A quadcopter's battery, 102 × 32 × 23 mm and 225 g, lies on top of the craft with its length along x, held by a 20 mm strap; the deck under it is needed 2,000 times a year. From the craft's centre, four M3 posts stand at x = ±18, y = ±29 mm; a balance plug 4 mm thick is tucked between pack and strap; and the power plug, 15.6 × 8 mm, stands upright behind the pack round x = −3, y = 46 mm. Propeller discs of 63.4 mm radius turn just below, centred on x and y = ±82.4 mm, and the deck should not cover them, while a wall bump pushes the pack sideways with 10 N.

The propeller discs and the power plug shape this plate more than the load does. It is routed from 2 mm polycarbonate.

The deck is 74 mm long at its corners but draws in to 58 mm under the pack, which is stiff enough to overhang it by 22 mm at each end. Its corners are cut at 45° and stay 1.5 mm outside the discs. At front and rear the edge is hollowed between two ears, which leaves room for the upright plug behind the pack.

The strap runs through two slots of 21 × 3 mm, 20.5 mm from the centreline. That is 4 mm more than the pack needs, for the balance plug. The strap passes under the deck from one slot to the other, so the sheet between them takes its pull. Outside each slot about 7 mm of sheet stops the strap when the pack is pushed to the front or rear.

A 34 × 18 mm window under the pack saves weight. The ears also have further M3 holes and short slots.

The model, in CadQuery:

```python
"""Battery deck."""

import cadquery as cq

PLATE = 2
M3_HOLE = 3.2
ROOT_X, ROOT_Y = 18, 29  # battery posts
BATTERY_DECK_EDGE = [(0, 27, 25), (14, 33, 5), (18, 46, 4), (27, 46, 6), (37, 36, 8), (37, 24, 5), (29, 14, 10)]
BATTERY_DECK_HOLES = [(24, 41), (24, 34.5), (31.5, 34)]
BATTERY_DECK_SLOT = (30, 27.5)
BATTERY = (102, 32, 23)
STRAP_W = 20
STRAP_T = 1
BALANCE_PLUG = (8, 4, 14.8)
STRAP_Y = BATTERY[1] / 2 + BALANCE_PLUG[1]


def four(x, y):
    return [(x, y), (-x, y), (-x, -y), (x, -y)]


def outline(corners):
    """A sketch from corners (x, y, radius)."""
    points = [c[:2] for c in corners]
    sketch = cq.Sketch().polygon(points + points[:1])
    for x, y, radius in corners:
        if radius:
            sketch.reset().vertices(cq.selectors.NearestToPointSelector((x, y, 0))).fillet(radius)
    return sketch.reset()


def both_sides(half):
    """Corners on the +x side, completed by their mirror images."""
    return half + [(-x, y, r) for x, y, r in reversed(half) if x]


def all_round(quarter):
    return both_sides(quarter + [(x, -y, r) for x, y, r in reversed(quarter)])


lightening = cq.Workplane("XY").box(34, 18, PLATE, centered=(True, True, False)).edges("|Z").fillet(5)

deck = (
    cq.Workplane("XY")
    .placeSketch(outline(all_round(BATTERY_DECK_EDGE)))
    .extrude(PLATE)
    .pushPoints([p for hole in [(ROOT_X, ROOT_Y), *BATTERY_DECK_HOLES] for p in four(*hole)])
    .circle(M3_HOLE / 2)
    .cutThruAll()
    .pushPoints(four(*BATTERY_DECK_SLOT))
    .slot2D(7, M3_HOLE)
    .cutThruAll()
    .pushPoints([(0, STRAP_Y + STRAP_T / 2), (0, -STRAP_Y - STRAP_T / 2)])
    .slot2D(STRAP_W + 1, 3)
    .cutThruAll()
    .cut(lightening)
)

result = deck
```
